A 245 kg cart is pushed by a round bar at one end, and this piece holds one end of that bar. There are two per cart, so 600 a year, and left and right should be the same part.

The bar is a 28 mm tube, 310 mm long. Each bracket bolts to a flat 3 mm steel wall by one M8 × 16 button screw from inside; the two screws are 300 mm apart, level with each other. Put the bar's axis 68 mm from the wall. The table top overhangs the wall by 44 mm, 60 mm above the screws, and the wall runs 38 mm below them. Allow for 300 N on the bar in any direction. The bar must not need its own screws.

Milled 6061-T6, 30 mm thick, with one profile that works on either side. The bar sits in a blind hole, 28.2 mm wide and 20 mm deep. With both brackets bolted on, the closed ends trap it, so it needs no screws. The hole keeps at least 4.5 mm of wall round it.

At 68 mm out, the bar's inner side clears the table's overhang by 10 mm.

The foot is 44 mm high, because a downward push at one end of the bar tries to peel it off the wall: 300 N × 68 mm = 20 N m, which the screw at mid-height takes over 22 mm with about 930 N. A push along the bar asks more: it bears on one closed end only, and pries that bracket off over half its 30 mm thickness, so the screw takes 20.4 N m over 15 mm with 1360 N. One M8 thread, 15 mm deep, is enough; the screw enters 13 mm. The bar joins the two brackets, which stops either from turning on its screw. Between foot and bar the profile narrows with large radii.

CAD program (OpenSCAD, mm):

```openscad
// Handle bracket, drawn lying on its side: the wall's face is x = 0 and the bar lies toward -x. On the cart y is upright, with the screw at y = 0,
// and z runs along the bar, whose hole opens at z = 0.

$fn = 96;

HANDLE_D = 28;
HANDLE_OUT = 68;
HANDLE_BRACKET = 30;
eps = 0.01;

function unit(v) = v / norm(v);

// The arc of radius r that rounds corner p between its neighbours a and b.
function rounded(a, p, b, r, steps = 24) =
    let (
        u = unit(a - p),
        v = unit(b - p),
        half = acos(u * v) / 2,
        centre = p + unit(u + v) * r / sin(half),
        start = p + u * r / tan(half) - centre,
        from = atan2(start.y, start.x),
        sweep = sign(cross(p - a, b - p)) * (180 - 2 * half)
    )
    [for (i = [0 : steps])
        let (t = from + sweep * i / steps)
        centre + r * [cos(t), sin(t)]];

// A polygon through corners [u, v]; a third entry is the radius that rounds that corner.
module outline(corners) {
    n = len(corners);
    xy = [for (c = corners) [c[0], c[1]]];
    polygon([
        for (i = [0 : n - 1])
            each len(corners[i]) == 3
                ? rounded(xy[(i + n - 1) % n], xy[i], xy[(i + 1) % n], corners[i][2])
                : [xy[i]]
    ]);
}

module handle_bracket_plan() {
    outline([
        [0, -22],
        [0, 22],
        [-28, 16, 60],
        [-HANDLE_OUT - 20, 20, 16],
        [-HANDLE_OUT - 20, -20, 16],
        [-28, -16, 60]
    ]);
}

module bracket() {
    difference() {
        translate([0, 0, -HANDLE_BRACKET])
            linear_extrude(height = HANDLE_BRACKET)
                handle_bracket_plan();

        // bar
        translate([-HANDLE_OUT, 0, -20])
            cylinder(r = HANDLE_D / 2 + 0.1, h = 20 + eps);

        // screw
        translate([eps, 0, -HANDLE_BRACKET / 2])
            rotate([0, -90, 0])
                cylinder(r = 4, h = 15 + eps);
    }
}

bracket();
```
